This body feeds dry toppings from an upright canister, 60 mm outside and holding 0.8 kg, to its open front; measure from the deck it stands on, its front face and its centreline. A 24 mm wire auger lies 20 mm above the deck and runs rearward to an 11.9 mm spindle, whose collar and clip stand 10.4 mm apart about a plane 105 mm back and whose 9.5 mm groove holds a 1.5 mm O-ring, while the canister's axis is 66 mm back and its foot 50 mm up. Two M5 thumb screws go into the deck 22 mm to each side and 18 mm back, an M4 screw 46 mm up holds a flap on the front, and a twin stands 68 mm away. The attendant must see blockages and wash it by hand; 400 a year.

Tube, funnel, seal seat and foot in one piece leave no joints for crumbs, and at 400 a year a mould is worth having. Clear copolyester shows a blockage and tolerates washing.

The auger's bore is 25 mm at the rear and widens by 0.6° a side to 27 mm in front, so the core draws out forward. The funnel falls at about 60°, from 56 mm under the canister into the auger. The canister's socket is 10 mm deep with 0.3 mm play; its rim is 66.3 mm across and clears the twin.

A rear boss 10 mm long fits between collar and clip with 0.4 mm float. Its 12 mm bore squeezes the O-ring by 0.25 mm, or 17%, and 20° lead-ins at both ends protect it.

Most walls are near 3 mm. The foot, 66 × 96 mm, has two 5.5 mm holes; a boss behind the front face takes the M4 thread.

CAD program (FreeCAD, mm):

```python
"""Trough. Moulded. With canister, auger and flap it is one shut container, which two thumb screws free from its drive."""

import math
import FreeCAD as App
import Part
from FreeCAD import Vector

CLEAR = {3: 3.4, 4: 4.5, 5: 5.5, 6: 6.6, 8: 9, 10: 11}  # clearance holes
PITCH = {3: 0.5, 4: 0.7, 5: 0.8, 6: 1, 8: 1.25, 10: 1.5}
DRAFT, PIN_DRAFT = 1, 0.6  # degrees: on mouldings, and on their long pins and slides
TROUGH = (66, 110, 60)
TROUGH_WALL = 10
AUGER_Z = 20
AUGER_BORE = 25
CANISTER_Y = 66
CANISTER_D = 60
CANISTER_SEAT = 10
THROAT_D = 22
CANISTER_PLAY = 0.3
FUNNEL_D = 56
TROUGH_T, TROUGH_D, TROUGH_FOOT_L, TROUGH_FACE, FLAP_SCREW_Z = 3, 32, 96, (36, 54), 46
SEAL_LEAD = (2.5, 20)
SPINDLE_D = 12
FRONT = Vector(0, -1, 0)
BACK = Vector(0, 1, 0)
UP = Vector(0, 0, 1)
LEVEL = App.Placement()  # sketch plane seen from above
FACING = App.Placement(Vector(0, 0, 0), App.Rotation(Vector(1, 0, 0), 90))  # sketch plane seen from the front; it extrudes toward the viewer


def outline(points):
    """A closed face through corners (x, y) or (x, y, radius)."""
    ends = []
    for before, p, after in zip([points[-1], *points[:-1]], points, [*points[1:], points[0]]):
        at, r = Vector(*p[:2]), p[2] if len(p) > 2 else 0
        if r > 0:
            a, b = (Vector(*before[:2]) - at).normalize(), (Vector(*after[:2]) - at).normalize()
            half = a.getAngle(b) / 2
            ends.append((at + a * (r / math.tan(half)), at + (a + b).normalize() * (r / math.sin(half) - r), at + b * (r / math.tan(half))))
        else:
            ends.append((at,))
    edges = []
    for e, f in zip(ends, ends[1:] + ends[:1]):
        if len(e) == 3:
            edges.append(Part.Arc(*e).toShape())
        if (e[-1] - f[0]).Length > 1e-6:
            edges.append(Part.LineSegment(e[-1], f[0]).toShape())
    return Part.Face(Part.Wire(edges))


def pad(face, plane, amount):
    return face.extrude(Vector(0, 0, amount)).transformed(plane.toMatrix())


def lean(depth, draft=DRAFT):
    return depth * math.tan(math.radians(draft))


def turned(profile, at):
    """Revolves corners (radius, z) about the z axis of a place."""
    solid = outline(profile).revolve(Vector(0, 0, 0), Vector(0, 1, 0), 360)
    return solid.transformed((at * FACING).toMatrix())


def bore(shape, points, way, d, depth, start=0):
    """A hole under each fastener's seat, from start to depth below it; the heads look along way."""
    for p in points:
        shape = shape.cut(Part.makeCylinder(d / 2, depth - start, p - way * depth, way))
    return shape


TROUGH_SCREWS = [Vector(x, 18, TROUGH_T) for x in (-22, 22)]
TOPPING_FLAP_SCREW = Vector(0, -1, FLAP_SCREW_Z)
LYING = App.Rotation(Vector(1, 0, 0), -90)  # lays a turned piece along +y
TROUGH_AXIS = App.Placement(Vector(0, 0, AUGER_Z), LYING)
FUNNEL_AXIS = App.Placement(Vector(0, CANISTER_Y, 0), App.Rotation())
TROUGH_END, TROUGH_SEAT, SOCKET_R = TROUGH[1] - TROUGH_WALL, TROUGH[2] - CANISTER_SEAT, (CANISTER_D + CANISTER_PLAY) / 2
TROUGH_ROOM = [(0, 0), (AUGER_BORE / 2 + lean(TROUGH_END, PIN_DRAFT), 0), (AUGER_BORE / 2, TROUGH_END, 2), (SPINDLE_D / 2 + lean(*SEAL_LEAD), TROUGH_END),
               (SPINDLE_D / 2, TROUGH_END + SEAL_LEAD[0], 2), (SPINDLE_D / 2, TROUGH[1] - SEAL_LEAD[0]), (0, TROUGH[1] - SEAL_LEAD[0])]
TROUGH_BACK = [*TROUGH_ROOM[:-3:-1], (SPINDLE_D / 2 + lean(*SEAL_LEAD), TROUGH[1]), (0, TROUGH[1])]
FUNNEL = [(0, AUGER_Z), (THROAT_D / 2, AUGER_Z), (FUNNEL_D / 2, TROUGH_SEAT), (SOCKET_R, TROUGH_SEAT), (SOCKET_R + lean(CANISTER_SEAT), TROUGH[2] - 0.5), (SOCKET_R + 0.7, TROUGH[2]), (0, TROUGH[2])]


def ridged(w, a, b):
    """Section of a wall between a and b, which its mould's halves leave toward both sides; a is flat."""
    edge = b - math.copysign(lean(w / 2, PIN_DRAFT), b - a)
    return outline([(-w / 2, a), (w / 2, a), (w / 2, edge), (0, b), (-w / 2, edge)])


def trough_moulding():
    w, long, h = TROUGH
    boss, rim = SPINDLE_D / 2 + TROUGH_T, SOCKET_R + TROUGH_T
    trough = pad(ridged(w, 0, TROUGH_T + lean(TROUGH_SCREWS[1].x - 3, PIN_DRAFT)), FACING, -TROUGH_FOOT_L)
    neck = Part.makeBox(4, TROUGH_FOOT_L, AUGER_Z, Vector(-2, 0, 0))
    for x in (-2, 2):
        neck = neck.cut(Part.makeCylinder(0.5, TROUGH_FOOT_L, Vector(x, 0, TROUGH_T + 0.65), BACK))
    trough = trough.fuse(neck).removeSplitter()
    trough = trough.fuse(pad(ridged(TROUGH_FACE[0], 0, TROUGH_T), LEVEL, TROUGH_FACE[1])).removeSplitter()
    trough = trough.common(pad(ridged(w + 2, -1, TROUGH_FOOT_L), LEVEL, h))  # draft on the plates' ends
    trough = trough.common(pad(ridged(w + 2, -1, TROUGH_FACE[1]), FACING, -long))
    trough = trough.fuse(Part.makeCylinder(4.5, 16, Vector(0, 0, FLAP_SCREW_Z), BACK)).removeSplitter()
    for profile, axis in (
        ([(0, 0), (TROUGH_D / 2, 0), (TROUGH_D / 2, TROUGH_END + TROUGH_T, 4), (boss, TROUGH_END + TROUGH_T, TROUGH_T / 2), (boss, long), (0, long)], TROUGH_AXIS),
        ([(0, AUGER_Z), (THROAT_D / 2 + TROUGH_T, AUGER_Z), (FUNNEL_D / 2 + 1, TROUGH_SEAT - TROUGH_T), (rim, TROUGH_SEAT - 1.5), (rim, h), (0, h)], FUNNEL_AXIS),
    ):
        trough = trough.fuse(turned(profile, axis)).removeSplitter()
    for profile, axis in ((TROUGH_ROOM, TROUGH_AXIS), (TROUGH_BACK, TROUGH_AXIS), (FUNNEL, FUNNEL_AXIS)):
        trough = trough.cut(turned(profile, axis))
    trough = bore(trough, TROUGH_SCREWS, UP, CLEAR[5], TROUGH_T, -1)
    return bore(trough, [TOPPING_FLAP_SCREW], FRONT, 4 - PITCH[4], 15)


trough = bore(trough_moulding(), [TOPPING_FLAP_SCREW], FRONT, 4, 12)

result = trough.removeSplitter()
Part.show(result)
```
